- Upper plate of a pipette's counter: it bears the fastest drum and must hold that drum at each of ten positions with a click. Datum: its underside, on the drum's axis.
- Drum: a neck of 8 mm diameter passes through, with ten V notches, 0.5 mm deep and 120 degrees wide, from 0.3 mm below the datum to 2.1 mm above it; the drum can rise by 0.3 mm. A gear follows above. A scale below is read from the front and needs an index.
- Frame: two arms, inner faces at 8.4 mm left and right, 7 mm wide, on shoulders at 0.
- Steel pins, 1.5 mm, to be held: one 9.1 mm behind the axis; one at 2.99 mm right, 6.71 mm behind, whose idler gear starts at 2.9 mm.
- A drive tube's cup, 15.8 mm across, must be carried at 8.3 mm.
- Room: 11.8 mm radius, 8.5 mm to the front.
- Dry, steamed at 121 °C. 50,000 a year.

Bearing, pin holder and spring can be one moulding if the material bends often without tiring. PEEK does, and it runs dry in steam.

The plate is 2.4 mm thick, as high as the notches, and forked over the arms. The drum's neck turns in an 8.12 mm hole. Beside it a slot frees a finger 0.65 mm thick and 8.3 mm long, with a round nose of 0.7 mm radius that drops into the notches. Between notches the nose lifts 0.43 mm, a strain of 1.5 x 0.65 x 0.43 / 8.3² = 0.6% at the root. The nose sits with 0.04 mm of preload. That is less than the neck's 0.06 mm of radial play in its hole, so at rest the drum can still turn by up to 0.7 degrees either way, against 36 degrees from notch to notch.

Both pins press into 1.46 mm holes. A boss 0.5 mm high lifts the idler gear off the plate. Two posts, 5.9 mm tall, carry the cup. A nick in the front edge is the index. The gate is at the rear edge, so the melt flows along the finger.

CAD program (CadQuery, mm):

```python
"""Gear plate."""

import math
import cadquery as cq

DRAFT = 0.6
SHELF = 26
ARM_IN = 8.4
ARM_W = (9, 7, 5)  # the frame's arms: below this plate, at it, and further up
PLATE_R = 11.3
PLATE_T = 1.5
PLATE_FRONT = -7.7
PIN_D, PRESS = 1.5, 0.04  # dowels, and the interference of steel in plastics
RING_PITCH = 6
DRUM_L = 9.8
MODULE = 0.65
RING_TEETH = 20
PINION_TEETH = 8
END_FLOAT = 0.3
FINE_MODULE = 0.35
TUBE_TEETH = 30
LAY_TEETH = (12, 28)
GEAR_T = 2.4
LAY_BOSS = 0.5
LAY_ANGLE = 66
LAY_PIN_L = 8
STAR_R, NOTCH, CLICK_R, FINGER_X, FINGER_T, FINGER_L = 4, 0.5, 0.7, -4.35, 0.65, 8.3  # the click
PINION_Y = MODULE * (RING_TEETH + PINION_TEETH) / 2
LAY_R = FINE_MODULE * (TUBE_TEETH + LAY_TEETH[0]) / 2
LAY_X = LAY_R * math.cos(math.radians(LAY_ANGLE))
LAY_Y = LAY_R * math.sin(math.radians(LAY_ANGLE))
COUNTER_Z = SHELF + PLATE_T
DRUM_Z = COUNTER_Z + 3 * RING_PITCH
GEAR_Z = DRUM_Z + DRUM_L + END_FLOAT
CUP_Z = GEAR_Z + LAY_PIN_L + END_FLOAT


def forks(width):
    return cq.Workplane("XY").rarray(2 * ARM_IN + 4.8, 1, 2, 1).box(5, width + 0.16, 30)


def counter_plate(thickness, arm_width):
    """A plate that is forked on the frame's arms and holds the pinions' pin."""
    front = (
        cq.Workplane("XZ", origin=(0, PLATE_FRONT, 0))
        .rect(2 * PLATE_R, 4 * thickness)
        .extrude(PLATE_R)
    )
    return (
        cq.Workplane("XY")
        .circle(PLATE_R)
        .extrude(thickness)
        .cut(front)
        .cut(forks(arm_width))
        .moveTo(0, PINION_Y)
        .circle((PIN_D - PRESS) / 2)
        .cutBlind(thickness)
    )


# It bears the drum, the lay gear and the drive tube, and its finger clicks into the drum's notches
plate = counter_plate(GEAR_T, ARM_W[1]).moveTo(0, 0).circle(STAR_R + 0.06).cutBlind(GEAR_T)

lay_boss = cq.Workplane("XY").moveTo(LAY_X, LAY_Y).circle(1.6).extrude(GEAR_T + LAY_BOSS)
plate = (
    plate.union(lay_boss)
    .moveTo(LAY_X, LAY_Y)
    .circle((PIN_D - PRESS) / 2)
    .cutBlind(GEAR_T + LAY_BOSS)
)

finger_mid = FINGER_X - FINGER_T / 2
slot_l = FINGER_L + CLICK_R + 1
finger = (
    cq.Workplane("XY", origin=(finger_mid, FINGER_L / 2, 0))
    .rect(FINGER_T, FINGER_L)
    .extrude(GEAR_T)
)
slot = (
    cq.Workplane("XY", origin=(finger_mid, FINGER_L - slot_l / 2, 0))
    .rect(FINGER_T + 2, slot_l)
    .extrude(GEAR_T)
    .edges("|Z")
    .fillet(0.4)
    .cut(finger)
)
front_notch = cq.Workplane("XY").moveTo(0, PLATE_FRONT).rect(0.4, 0.6).extrude(GEAR_T)
plate = plate.cut(slot).cut(front_notch)

click = (
    cq.Workplane("XY")
    .moveTo(NOTCH - STAR_R - CLICK_R / math.sin(math.radians(60)) + 0.04, 0)
    .circle(CLICK_R)
    .extrude(GEAR_T)
)
posts = (
    cq.Workplane("XY", origin=(0, 0, GEAR_T))
    .rarray(14.2, 1, 2, 1)
    .rect(1.8, 3.6)
    .extrude(CUP_Z - GEAR_Z - GEAR_T, taper=DRAFT)
)

result = plate.union(click).union(posts)
```
